Two steel plates rock a few degrees on a fixed cross pin between the cast cheeks of a press. Something must keep them near the middle.

- Pin: 8 mm diameter, smooth and hardened.
- Nominal gap from each plate's outer face to its cheek: 10 mm. The cheeks are left as cast, so a gap may be 1 mm narrower.
- The plate's face is flat for at least 20 mm around the pin.
- Load: light side thrust only. The pin carries the main load.
- The piece is put in place before the pin is pushed through from the side.
- Dry indoor use; one at each side, 800 a year.

A plain bush on the pin does this. Its length is 8.5 mm: the 10 mm gap less the 1 mm that the raw casting may take away and 0.5 mm of play. At 10 mm it would jam between narrow cheeks. At 9 mm it would have no play in the narrowest gap, which is also 9 mm, and a spacer turned a little long would not go in. The 8.5 mm length leaves 0.5 mm of play there and 1.5 mm in the nominal gap.

The bore is 8.2 mm, so it slips over the 8 mm pin and need not be reamed. The outside is 16 mm, which gives a flat ring 3.4 mm wide against the plate and stays well inside its flat area.

It is turned from free-cutting steel 11SMnPb30 and parted off the bar, then zinc plated. Chamfers of 0.5 mm take the burrs off the outer edges.

The part in CadQuery (millimetres):

```python
"""Rocker spacer."""

import cadquery as cq

PLATE, EDGE, CAST_PLAY = 5, 0.5, 1
SLOT_W = 56
TUBE = 25
BUSH_D = 16
END_PLAY = 0.5
INNER_W = TUBE + 2 * END_PLAY
ROCKER_SPACER_L, ROCKER_SPACER_BORE = SLOT_W / 2 - INNER_W / 2 - PLATE - CAST_PLAY - END_PLAY, 8.2
d = BUSH_D
bore = ROCKER_SPACER_BORE
length = ROCKER_SPACER_L
edge = EDGE

result = (
    cq.Workplane("XY")
    .circle(d / 2)
    .extrude(length)
    .faces("<Z or >Z")
    .edges()
    .chamfer(edge)
    .faces(">Z")
    .workplane()
    .hole(bore)
)
```
